A 48-lead memory chip drops into this piece of a burn-in socket, and spring contacts press it down. Datum: socket centre, y along the chip; z from 3.3 mm below the board's face.

Requirements:
- Hold the lead feet at z 14.0. Chip: 20.0 ± 0.2 over the tips, up to 12.2 wide plus flash, 11.7 over the outer leads; it may arrive 0.8 off centre.
- Keep 24 contacts an end apart: 0.2 thick, 0.5 pitch. Each presses 0.5 N near y 9.7, and opens to y 10.3, its arm rising to z 15.0.
- Hold down the contacts' toes, top z 5.25, from y 6.4 outward.
- Sit on a deck at z 12.0 with 1.4 mm dowels, 0.6 high, at y ±3.5. Snap under edges at x ±5.47, z 7.35, in notches 1.6 wide.
- Pass inside a sliding frame, 23.1 x 15.9, with rails from x 7.25 over y ±5.65.
- Work from -40 to 150 °C, with air from a central shaft, about 2 x 1.5.
- 50,000 yearly.

Placing the chip comes first. Two funnels open to 22.4 x 15.1 mm, which catches the largest chip up to 1.1 mm off centre. They end in a nest of 20.25 x 12.25 mm, whose sides slope out above the floor to clear flash. Cheeks 11.85 mm apart centre the outer leads. A lip up to z 14.2 stops the tips and stays below the open contacts.

Under each end wall, teeth 0.26 mm thick leave slots of 0.24 mm for the contacts. They are formed by a slide at each end of the injection mould. The material is PPS with 40 % glass, which keeps its size at 150 °C.

Two cross walls reach down from the floor to z 5.25 and hold the toes. Tapered hooks under the side windows catch the base by 0.32 mm. Those windows let the mould form the hooks without another slide, and a middle window admits air. The rim is 0.25 mm thick at its edge and thickens below.

The model, in FreeCAD:

```python
"""Seat."""

import math

import FreeCAD as App
import Part
from FreeCAD import Vector

LENGTH = 28
WIDTH = 20
DRAFT, PLAY, WALL, ROOT_R = 0.5, 0.1, 1.1, 0.3
LEAN = 3  # of edges along which the halves of a mould shut on each other
PITCH, ROW = 0.5, 24
NEST_W, NEST_L, SEAT_Z = 12.25, 20.25, 14  # from ground steel, and held to 0.02
FLASH_W, FLASH_Z = 12.55, 14.35  # the nest's sides slope out, to leave room for the widest body's mould flash
CHEEK_W, CHEEK_Y, CHEEK_H, CHEEK_RAMP = 11.85, 9.6, 0.1, 0.8  # centre the chip by its four outer leads
LIP_Z = 14.2  # unbroken stop for the tips of the leads, under the beaks
RIM_Z, RIM_W, RIM_L, RIM_CHAMFER, RIM_T, RIM_H = 17.5, 15.6, 22.9, 0.7, 0.25, 3.3
FUNNEL = [(SEAT_Z, NEST_W, NEST_L, 0.1), (FLASH_Z, FLASH_W, NEST_L, 0.1), (15.9, 12.8, 20.3, 0.1),  # z, width, length, corner
          (RIM_Z, RIM_W - 2 * RIM_T, RIM_L - 2 * RIM_T, RIM_CHAMFER - 0.15)]
LEDGE_Y, LEDGE_END, LEDGE_W = 6, 10.35, 14.4
NOTCH_W, NOTCH_Z, NOTCH_Y, NOTCH_FALL = 7.1, 16.3, 10.65, 0.95  # its floor is a narrow land, and falls away behind
FLOOR_W, FLOOR_Z = 13.5, 13.1
PAD_W, PAD_L, PAD_Y, PAD_Z = 6.9, 4.4, 4.6, 13.7
MARK, MARK_D, MARK_Y, MARK_DEPTH = 2, 1.5, 5.4, 0.3
WINDOW_W, SIDE_WINDOW_W, WINDOW_L, WINDOW_X, WINDOW_CHAMFER = 2, 2.2, 1.5, 4.55, 0.3
CLIP_T, CLIP_W, CLIP_Z = 0.95, 1.45, 7.2  # tapered hooks under the side windows
CLIP_BARB = 0.4
CLIP_H = 0.8
CLIP_RAMP = 0.65
DOWEL_D, DOWEL_H, DOWEL_Y = 1.4, 0.6, 3.5
COMB_W, COMB_Z, MOUTH_Z = ROW * PITCH, 15.15, 14.9  # window into which the beaks rise and withdraw, and its lower mouth
TOOTH = [(9.9, 12.9), (11, 12.9), (11.05, 14.4), (11.4, 14.6), (11.4, 15.35), (9.9, 15.35)]  # y and z of a tooth between the beaks
UNDER_Z = 3.6
BED_Z = UNDER_Z + WALL
DECK_Z = FLOOR_Z - WALL
SLIT = 0.24  # between the teeth: formed by ground blades, and held to 0.01
LEAD_IN = (0.2, 0.07)  # bevel on the rims of the teeth
FOOT_Z = BED_Z + 0.55


def polyhedron(rings):
    """A solid with flat sides from each ring of corners to the next."""
    outlines = [rings[0], rings[-1]]
    for near, far in zip(rings, rings[1:]):
        outlines += [[near[i - 1], near[i], far[i], far[i - 1]] for i in range(len(near))]
    faces = [Part.Face(Part.makePolygon(points + points[:1])) for points in outlines]
    return Part.makeSolid(Part.makeShell(faces))


def tapered_box(width, length, z, end_z, x=0, taper=DRAFT):
    """A block with its full size at z, that narrows towards end_z."""
    rings = []
    for level in (z, end_z):
        shrink = abs(level - z) * math.tan(math.radians(taper))
        dx, dy = width / 2 - shrink, length / 2 - shrink
        rings.append([Vector(x + dx, dy, level), Vector(x - dx, dy, level), Vector(x - dx, -dy, level), Vector(x + dx, -dy, level)])
    return polyhedron(rings)


def at_both_ends(outline, width):
    """Bars across the seat, from the y and z of their outline."""
    points = [Vector(-width / 2, y, z) for y, z in outline]
    bar = Part.Face(Part.makePolygon(points + points[:1])).extrude(Vector(width, 0, 0))
    return [bar, bar.mirror(Vector(0, 0, 0), Vector(0, 1, 0))]


def windows():
    """The seat's three windows; the outer two run down to the faces of its hooks."""
    return [tapered_box(width, WINDOW_L, FLOOR_Z, CLIP_Z, x)
            for x, width in [(0, WINDOW_W), (WINDOW_X, SIDE_WINDOW_W), (-WINDOW_X, SIDE_WINDOW_W)]]


def clip_blanks():
    """The seat's hooks, before the side windows cut their barbs free."""
    lean = math.radians(LEAN)
    barb = CLIP_BARB + PLAY + (DECK_Z - CLIP_Z) * math.tan(lean)
    face_x, tip_z = WINDOW_X + SIDE_WINDOW_W / 2, CLIP_Z - CLIP_H
    clip = tapered_box(CLIP_T + barb, CLIP_W, DECK_Z, tip_z, face_x + (CLIP_T - barb) / 2, LEAN)
    # Ramp on the nose
    nose_x = face_x - barb + (DECK_Z - tip_z) * math.tan(lean)
    ramp_x, ramp_z = nose_x - CLIP_RAMP * math.sin(lean), tip_z + CLIP_RAMP * math.cos(lean)
    corners = [Vector(x, -CLIP_W / 2, z) for x, z in [(nose_x + CLIP_BARB, tip_z), (ramp_x, ramp_z), (ramp_x, tip_z)]]
    clip = clip.cut(Part.Face(Part.makePolygon(corners + corners[:1])).extrude(Vector(0, CLIP_W, 0)))
    return [clip, clip.rotated(Vector(0, 0, 0), Vector(0, 0, 1), 180)]


def octagon(z, width, length, corner):
    x, y = width / 2, length / 2
    return [Vector(x, y - corner, z), Vector(x - corner, y, z), Vector(corner - x, y, z), Vector(-x, y - corner, z),
            Vector(-x, corner - y, z), Vector(corner - x, -y, z), Vector(x - corner, -y, z), Vector(x, corner - y, z)]


def well(floor):
    """The room in the seat's two funnels, and between them down to the floor."""
    return [polyhedron([octagon(*row) for row in FUNNEL]), tapered_box(WIDTH, 2 * LEDGE_Y, RIM_Z, floor)]


def inset(outline, distance):
    """The corners of a counterclockwise outline, with its sides moved in."""
    corners = []
    for i, (y, z) in enumerate(outline):
        y0, z0 = outline[i - 1]
        y1, z1 = outline[(i + 1) % len(outline)]
        before, after = math.hypot(y - y0, z - z0), math.hypot(y1 - y, z1 - z)
        ay, az = (y - y0) / before, (z - z0) / before
        by, bz = (y1 - y) / after, (z1 - z) / after
        scale = distance / (ay * bz - az * by)
        corners.append((y + (by - ay) * scale, z + (bz - az) * scale))
    return corners


def comb(outline):
    """A rib on each side of every contact, bevelled to lead it in."""
    flank_x = (PITCH - SLIT) / 2
    rim_x = flank_x - LEAD_IN[1]
    flank = inset(outline, LEAD_IN[0])
    sections = [(-flank_x, flank), (-rim_x, outline), (rim_x, outline), (flank_x, flank)]
    rib = polyhedron([[Vector(x, y, z) for y, z in points] for x, points in sections])
    pair = [rib, rib.mirror(Vector(0, 0, 0), Vector(0, 1, 0))]
    return [r.translated(Vector((i - ROW / 2) * PITCH, 0, 0)) for r in pair for i in range(ROW + 1)]


under, flank, back = SEAT_Z - WALL, FUNNEL[2][1] / 2, RIM_L / 2 + PLAY
swell = 2 * RIM_H * math.tan(math.radians(DRAFT))

# Two funnels on their ledges, each with a comb under its notched end wall
outside = [(under, LEDGE_W, RIM_L - PLAY), (RIM_Z - RIM_H, RIM_W + swell, RIM_L + swell), (RIM_Z, RIM_W, RIM_L)]
seat = polyhedron([octagon(*row, RIM_CHAMFER) for row in outside])
seat = seat.cut(at_both_ends([(NEST_L / 2, under), (LENGTH / 2, under), (LENGTH / 2, COMB_Z), (NOTCH_Y, COMB_Z), (NEST_L / 2, MOUTH_Z)], COMB_W))
seat = seat.fuse(comb(TOOTH)).removeSplitter()
seat = seat.cut(well(under))
seat = seat.cut(at_both_ends([(NEST_L / 2, NOTCH_Z), (NOTCH_Y, NOTCH_Z), (back, NOTCH_Z - NOTCH_FALL), (back, RIM_Z), (NEST_L / 2, RIM_Z)], NOTCH_W))

# Lips that stop the chip lengthwise
seat = seat.fuse(at_both_ends([(NEST_L / 2, under), (LEDGE_END, under), (LEDGE_END, LIP_Z), (NEST_L / 2, LIP_Z)], COMB_W)).removeSplitter()

# Cheeks in the nest's corners
cheeks = []
for end in (1, -1):
    for side in (1, -1):
        corners = [Vector(side * x, end * CHEEK_Y, z) for x, z in [
            (CHEEK_W / 2, SEAT_Z), (flank, SEAT_Z), (flank, SEAT_Z + CHEEK_H + CHEEK_RAMP), (CHEEK_W / 2, SEAT_Z + CHEEK_H)]]
        cheeks.append(Part.Face(Part.makePolygon(corners + corners[:1])).extrude(Vector(0, end * (LEDGE_END - CHEEK_Y), 0)))
seat = seat.fuse(cheeks).removeSplitter()

# Floor, with two cross walls that stand on the contacts' toes
floor = tapered_box(FLOOR_W, 2 * (LEDGE_Y + WALL), FLOOR_Z, FOOT_Z)
floor = floor.cut(tapered_box(WIDTH, 2 * LEDGE_Y, FOOT_Z, DECK_Z))
seat = seat.fuse(floor).removeSplitter()
roots = [Vector(0, side * y, z) for side in (1, -1) for y, z in [(LEDGE_Y, DECK_Z), (LEDGE_Y + WALL, under)]]
seat = seat.makeFillet(ROOT_R, [min(seat.Edges, key=lambda e: e.CenterOfMass.distanceToPoint(root)) for root in roots])

# Pads with their sunk marks
pads, sinks = [], []
for side in (1, -1):
    x, y = -PAD_W / 2, side * PAD_Y - PAD_L / 2
    pads.append(Part.makeBox(PAD_W, PAD_L, PAD_Z - FLOOR_Z, Vector(x, y, FLOOR_Z)))
    sinks.append(Part.makeBox(PAD_W, PAD_L, SEAT_Z - PAD_Z, Vector(x, y, PAD_Z)))
    sinks.append(Part.makeBox(MARK, MARK, MARK_DEPTH, Vector(-MARK / 2, side * MARK_Y - MARK / 2, PAD_Z - MARK_DEPTH)))
    sinks.append(Part.makeCylinder(MARK_D / 2, 2 * MARK_DEPTH, Vector(0, side * MARK_Y, PAD_Z - 2 * MARK_DEPTH)))
seat = seat.fuse(pads).removeSplitter().cut(sinks)

# Holes for the base's dowels, and two hooks
seat = seat.cut([Part.makeCylinder((DOWEL_D + PLAY) / 2, DOWEL_H + PLAY, Vector(0, y, DECK_Z)) for y in (DOWEL_Y, -DOWEL_Y)])
seat = seat.fuse(clip_blanks()).cut(windows()).removeSplitter()
mouths = [e for e in seat.Edges
          if abs(e.CenterOfMass.z - FLOOR_Z) < PLAY and abs(e.CenterOfMass.y) < WINDOW_L and e.BoundBox.XLength > WINDOW_L]
seat = seat.makeChamfer(WINDOW_CHAMFER, mouths)

result = seat
Part.show(result)
```
